- Holds an emergency stop button on the outside of a rover's electronics box, where it is struck with the flat of the hand.
- Box wall: 3 mm acrylic with a 48 mm hole. Round it are four 4.5 mm holes on a 54 square.
- Button: fits a 22.3 mm hole in a 3 mm face. Its head is 56 across.
- Contact block: 30 × 26, reaching 47 behind that face. At most 20 of it may stand behind the wall's outer surface.
- Two 3 mm leads arrive along the wall, one from each side, 14 off its surface.
- Dusty, indoors.
- Two are needed each year.

A hand's blow must reach the box without breaking the acrylic, and the contact block needs depth that the box cannot give. A hollow cap answers both. At two a year I print it in nylon powder, PA12; its open back lets the powder out.

It is 68 mm square and 30 deep, so 17 mm of the contact block stands behind the wall's surface. The face is 3 mm thick, as the button asks, and the sides 2.5.

Four 12 mm pillars run from the face to the wall, with 4.5 mm holes for M4 screws. They carry the clamping force straight to the wall, which relieves the thin sides. Most of the blow goes down the sides, since they hold the face all round; on their 600 mm² even 500 N is only 0.8 MPa. The screws lie 38 mm from the centre and the button's head ends at 28, so a key reaches them with the button in place.

A 6 mm hole in each of two opposite sides, 14 mm up, admits the leads. Round a 3 mm lead it leaves a gap of 1.5 mm, by which dust would reach the contacts and, through the wall's 48 mm hole, the box. So I fill both holes round their leads with neutral-cure silicone, which gives off no acid to corrode the contacts. This is done once the leads are connected, and cures for a day before the rover is used. To change a lead, its silicone is cut out and renewed. The face's edges are rounded by 2 mm.

CAD program (CadQuery, mm):

```python
"""Stop housing. z = 0 on the panel."""

import cadquery as cq

CLEAR = {2.5: 2.9, 3: 3.4, 4: 4.5, 5: 5.5, 6: 6.6, 8: 9}  # clearance holes
STOP_BOX = 68
STOP_DEPTH = 30
STOP_SCREWS = 54


def rounded(length, width, corner, height):
    return cq.Workplane("XY").rect(length, width).extrude(height).edges("|Z").fillet(corner)


housing = rounded(STOP_BOX, STOP_BOX, 6, STOP_DEPTH).faces(">Z").edges().fillet(2)
housing = housing.cut(rounded(STOP_BOX - 5, STOP_BOX - 5, 4, STOP_DEPTH - 3))

bosses = (
    cq.Workplane("XY")
    .rarray(STOP_SCREWS, STOP_SCREWS, 2, 2)
    .circle(12 / 2)
    .extrude(STOP_DEPTH - 1)
)
housing = housing.union(bosses)

housing = (
    housing.faces(">Z")
    .workplane(origin=(0, 0, STOP_DEPTH))
    .rarray(STOP_SCREWS, STOP_SCREWS, 2, 2)
    .hole(CLEAR[4], STOP_DEPTH)
    .faces(">Z")
    .workplane(origin=(0, 0, STOP_DEPTH))
    .hole(22.3, 3)  # 22 mm operator
)

# for the leads; silicone fills the gap round each
leads = cq.Workplane("YZ", origin=(0, 0, 14)).circle(6 / 2).extrude(STOP_BOX / 2, both=True)
housing = housing.cut(leads)

result = housing
```
